Each foot of a life-size indoor show figure needs a piece that joins its two upright brackets to a 12 mm steel base plate; 24 are needed a year. Measured forward from the leg's axis, the base has 9 mm holes on the foot's centreline at 0, 40, 75 and 110 mm, and the brackets are 3 mm stainless plates running from -21 to 122 mm, with outer faces 44 mm apart and a 3.5° lean. The M8 screw at 0 must pass on upward into the leg, pushes on the figure put up to 100 N m fore and aft on the foot, and the surrounding shoe leaves a space about 240 by 78 mm.

The brackets are thin stainless, so I make this a flat plate of the same family, 304, and weld them to it. Laser cutting gives the outline and the holes in one step.

The plate is 156 x 56 mm. That leaves 6 mm beside each bracket for the weld, and 6 to 7 mm beyond its ends.

Three holes are tapped M8 right through, so screws from under the base need no nuts inside the foot. At 8 mm thick the plate gives each screw about six pitches. If the front screw alone held a backward push, it would carry 100 N m / 0.138 m = 0.72 kN, which is light for M8.

The hole at 0 is a plain 9 mm, because its screw pulls on the leg above. The corners have a 5 mm radius.

The part in CadQuery (millimetres):

```python
"""Sole."""

import cadquery as cq

CLEAR = {2: 2.4, 3: 3.4, 4: 4.5, 5: 5.5, 6: 6.6, 8: 9, 10: 11}
SOLE, SOLE_T, SOLE_SCREWS = (-28, 128, 28), 8, (0, 40, 75, 110)

result = (
    cq.Workplane("XY")
    .moveTo((SOLE[0] + SOLE[1]) / 2, 0)
    .rect(SOLE[1] - SOLE[0], 2 * SOLE[2])
    .extrude(SOLE_T)
    .edges("|Z")
    .fillet(5)
    .cut(cq.Workplane("XY").moveTo(SOLE_SCREWS[0], 0).circle(CLEAR[8] / 2).extrude(SOLE_T))
    .cut(cq.Workplane("XY").pushPoints([(x, 0) for x in SOLE_SCREWS[1:]]).circle(8 / 2).extrude(SOLE_T))
)
```
